Turning this nut draws a tapered sleeve into a bearing and clamps it on the shaft. From the nut's bearing face:
- Sleeve thread M45x1.5, ending 10 mm behind the face. The nut shouldn't stand out beyond it.
- Washer against the face: disc 56 mm across. Round it stand 13 tabs, 5.7 mm wide, leaning 25° toward the nut. One is bent square against the nut's side, between radius 30.25 and 31.5, and has to lock it.
- Draw about 8 kN, at some 50 N m.
- Tool: the hook spanner for 65 mm nuts, nose for a 6 × 2.5 mm slot. The nut sits in a 90 mm recess.
- Damp and dust; 20,000 a year.

The spanner fixes the outside at 65 mm, and the sleeve allows 10 mm of width, which is the KM9 size. All 10 mm is threaded. That is 6.7 turns, and 8,000 / (π × 44 × 0.81 × 6.7) gives about 11 MPa on the flanks, so C45 needs no hardening. The nut is turned from tube, face and thread in one chucking so that it presses squarely, and blackened.

The bearing face is 56 mm across, matching the washer. Outside it the nut falls away in a 30° cone, which gives the tabs, leaning at 25°, room to pass.

Four notches, 6 wide and 2.5 deep, run the full width. They serve both spanner and tab: their floor lies at radius 30, just inside the bent tab. With four, the spanner finds a new hold every 90°, and one of the 13 tabs lines up every 6.9°.

The model, in CadQuery:

```python
"""Lock nut."""

from math import radians, tan
import cadquery as cq

THREAD_D = 45
NUT_D, NUT_W, NUT_FACE, NUT_CONE, NUT_EDGE = 65, 10, 56, 30, 0.5
SPANNER_W, SPANNER_H = 6, 2.5

cone = (NUT_D - NUT_FACE) / 2 * tan(radians(NUT_CONE))
nut = (
    cq.Workplane("XZ")
    .polyline([
        (THREAD_D / 2, 0),
        (NUT_FACE / 2, 0),
        (NUT_D / 2, cone),
        (NUT_D / 2, NUT_W - NUT_EDGE),
        (NUT_D / 2 - NUT_EDGE, NUT_W),
        (THREAD_D / 2, NUT_W),
    ])
    .close()
    .revolve(360, (0, 0, 0), (0, 1, 0))
)
slots = (
    cq.Workplane("XY")
    .polarArray(NUT_D / 2, 0, 360, 4)
    .rect(2 * SPANNER_H, SPANNER_W)
    .extrude(NUT_W)
)

result = nut.cut(slots)
```
